Carries a machine's switchgear, about 13 kg, upright in a cabinet. It is wired on the bench, then goes in through a 672 x 512 mm opening. Datum: the opening's centre.

- Six pillars with M6 threads: x = 0, ±318; y = -235, 70.
- M4 screws, put in from the front:
  - inverter at (240, 60), pattern 109 x 208
  - drivers at x = -255, -185, -115 and resistor at x = 130, all at y = -8, two screws 138 apart vertically
  - transformer at (22, -8), 120 x 120
  - ducts at (-70, 100) and (-70, -125), screws 360 apart
  - rails at (-80, 191) and (32, -195), screws 380 and 200 apart
- Circuit board at (-188, -205) on M3 pillars: (±100, ±35) and (0, ±23) from its centre.
- Cables enter from behind through 160 x 74 mm at (235, -125).
- Needs an M5 earth point at (175, -195).
- 120 a year.

To pass the opening, the plate is 660 x 500 mm, 6 mm smaller on every side. It is flat 3 mm sheet, laser cut, so every hole comes from one program and the bench wiring starts on a finished part.

Galvanised DX51D stays unpainted: the zinc protects it and still gives bare contact at the earth point. The hole there is 6.4 mm, for a pressed-in M5 clinch nut, so that the earth lug is screwed on from the front. A plain 5.5 mm hole has no thread: the screw would need a nut or its head behind the plate, where nobody can hold it once the plate is in, and a loose earth could not be tightened.

Once the plate is in, nobody can reach behind it. The 24 holes for the units are therefore 5.4 mm, for pressed-in M4 clinch nuts, and each unit can be changed from the front. The board's six pillars are lighter and screw into M3 threads tapped in the sheet, where 3 mm gives six turns.

The pillar holes are 7 mm for M6. A window of 160 x 74 mm with 6 mm corners leaves the cable entry open.

The part in build123d (millimetres):

```python
"""Electrical plate. Stands upright on six pillars, and passes the door's opening with all its units."""

from build123d import *

UP = (0, 0, 1)
BOTH = (-1, 1)
CLINCH_HOLE = 5.4  # self-clinching nut M4
EARTH_HOLE = 6.4  # self-clinching nut M5
PLATE = 3
BAY_W = 720
BAY_H = 560
BAY_LIP = 24
PLATE_PLAY = 6
BAY_BOLT_XS = (-318, 0, 318)
BAY_BEARER_YS = (-235, 70)
BAY_BOLT_HOLE = 7
BAY_BOLTS = [(x, y) for x in BAY_BOLT_XS for y in BAY_BEARER_YS]
INVERTER_AT = (240, 60)
INVERTER_SIZE = (125, 220, 150)
DRIVER_XS, DRIVER_Y, DRIVER_SIZE = dict(x=-255, y=-185, z=-115), -8, (53, 150, 98)
TRANSFORMER_AT = (22, DRIVER_Y)
TRANSFORMER_HOLES = (120, 120)
RESISTOR_AT, RESISTOR_SIZE = (130, DRIVER_Y), (40, 150, 20)
BOARD_AT = (-188, -205)
BOARD_HOLES = [(x * 100, y * 35) for x in BOTH for y in BOTH] + [(0, y * 23) for y in BOTH]
DUCT_X = -70
DUCT_SCREW_XS = (-180, 180)
UPPER_DUCT, LOWER_DUCT = dict(y=100, w=40, h=40, lanes=(-14, -7, 0, 7, 14)), dict(y=-125, w=60, h=80, lanes=(-7, 7))
DIN_SCREW_END = 10
UPPER_RAIL, LOWER_RAIL = dict(x=-80, y=191, length=400), dict(x=32, y=-195, length=220)
ENTRY_AT = (235, LOWER_DUCT["y"])
ENTRY_SIZE = (160, 74)
EARTH_AT = (175, -195)


def span(size, middle=0):
    return middle - size / 2, middle + size / 2


def corners(w, h):
    return [(x * w / 2, y * h / 2) for x in BOTH for y in BOTH]


def on_z(z, points):
    return [(x, y, z) for x, y in points]


def shifted(points, by):
    return [tuple(a + b for a, b in zip(p, by)) for p in points]


def spots(points, out):
    """A place at each point, with z along out."""
    return [Plane(p, z_dir=out).location for p in points]


def block(xs, ys, zs, r=0, plane=Plane.XY, mode=Mode.ADD, taper=0):
    """A rectangle with corners r, extruded from zs[0] to zs[1]."""
    with BuildSketch(plane.offset(zs[0])) as sketch:
        with Locations((sum(xs) / 2, sum(ys) / 2)):
            Rectangle(abs(xs[1] - xs[0]), abs(ys[1] - ys[0]))
        if r:
            fillet(sketch.vertices(), r)
    extrude(sketch.sketch, zs[1] - zs[0], mode=mode, taper=taper)


def hole(points, out, d, depth):
    """Holes into a face that looks along out."""
    with Locations(*spots(points, out)):
        Cylinder(d / 2, depth, align=(Align.CENTER, Align.CENTER, Align.MAX), mode=Mode.SUBTRACT)


INVERTER_SCREWS = corners(INVERTER_SIZE[0] - 16, INVERTER_SIZE[1] - 12)
DRIVER_SCREWS = [(0, y) for y in span(DRIVER_SIZE[1] - 12)]
RESISTOR_SCREWS = [(0, y) for y in span(RESISTOR_SIZE[1] - 12)]
DIN_SCREWS = [(x, rail["y"]) for rail in (UPPER_RAIL, LOWER_RAIL) for x in span(rail["length"] - 2 * DIN_SCREW_END, rail["x"])]
UNIT_SCREWS = [*shifted(INVERTER_SCREWS, INVERTER_AT), *[s for x in DRIVER_XS.values() for s in shifted(DRIVER_SCREWS, (x, DRIVER_Y))],
               *shifted(corners(*TRANSFORMER_HOLES), TRANSFORMER_AT), *shifted(RESISTOR_SCREWS, RESISTOR_AT),
               *[(DUCT_X + x, duct["y"]) for duct in (UPPER_DUCT, LOWER_DUCT) for x in DUCT_SCREW_XS]]

margin = 2 * (BAY_LIP + PLATE_PLAY)
with BuildPart() as p:
    block(span(BAY_W - margin), span(BAY_H - margin), (-PLATE, 0), 4)
    block(span(ENTRY_SIZE[0], ENTRY_AT[0]), span(ENTRY_SIZE[1], ENTRY_AT[1]), (-PLATE, 0), 6, mode=Mode.SUBTRACT)
    hole(on_z(0, BAY_BOLTS), UP, BAY_BOLT_HOLE, PLATE)
    hole(on_z(0, UNIT_SCREWS + DIN_SCREWS), UP, CLINCH_HOLE, PLATE)
    hole(on_z(0, shifted(BOARD_HOLES, BOARD_AT)), UP, 3, PLATE)
    hole(on_z(0, [EARTH_AT]), UP, EARTH_HOLE, PLATE)

result = p.part
```
